Inside the satellite's battery, two flat cell holders must be kept 43 mm apart, face to face. Six of these parts do it, and the whole pack hangs on them.

Each stands on an axis through 4.5 mm holes in both holders. From below, an M4 screw comes through the base, a spacer 8 mm in outside diameter and the lower holder, and enters the part by 6 mm. From above, one comes through the cover, a like spacer and the upper holder, and enters by 8 mm. Base and cover are 63 mm apart.

The cells' cans leave a free circle of 12 mm round the axis. The cover stands on these parts alone. With it the pack weighs 3.5 kg; at 15 g each part takes 86 N, along or across. Six a year.

A plain round bar, turned from 6061-T6, faced to 43 mm and tapped M4 at both ends. The length matters most, since all six must clamp the holders flat.

The threads are 9.9 mm deep in 12 mm holes, so neither screw bottoms, and 19 mm in the middle stays solid. A diameter of 8 mm matches the spacers, so the holders are squeezed between nearly equal faces, 7 mm across on the part, inside its chamfers, and 8 mm on the spacer, and it keeps 2 mm clear of the free circle all round.

Nothing else holds the cover, so the parts stand up from the base like posts. Even with all 86 N across its upper end, one sees 86 × 43 = 3,700 N mm. The tapped section is weakest at its chamfered end, 7 mm outside and 4 mm inside; it has 30 mm³ there, so the stress is 123 MPa. The ends have 0.5 mm chamfers, which keep burrs out of the joint.

The model, in CadQuery:

```python
"""Battery pillar."""

import cadquery as cq

PITCH = {2.5: 0.45, 3: 0.5, 4: 0.7, 6: 1, 8: 1}
GRIP = {3: 9, 4: 8.5, 6: 11}  # the screw entry that a blind thread is cut for; here the screws enter by 6 and 8
LEAD_IN = 0.5
PILLAR_D = 8
HOLDER_T = 3
HOLDER_SPACER = 7
PACK_H = 63  # the cells are bonded into two holders, which are clamped between pillars and spacers: the straps carry no load
PILLAR_H = PACK_H - 2 * (HOLDER_SPACER + HOLDER_T)


def thread_depths(d, grip=None):
    """Depth of the thread and of the drilled hole under a screw that enters by grip."""
    grip = grip or GRIP[d]
    return grip + 2 * PITCH[d], grip + 5 * PITCH[d]


def tapped_hole(body, face, d, grip=None):
    thread, drilled = thread_depths(d, grip)
    body = body.faces(face).workplane().hole(d, thread)
    return body.faces(face).workplane().hole(d - PITCH[d], drilled)


pillar = (
    cq.Workplane("XY")
    .circle(PILLAR_D / 2)
    .extrude(PILLAR_H)
    .edges("%CIRCLE")
    .chamfer(LEAD_IN)
)
for end in (">Z", "<Z"):
    pillar = tapped_hole(pillar, end, 4)

result = pillar
```
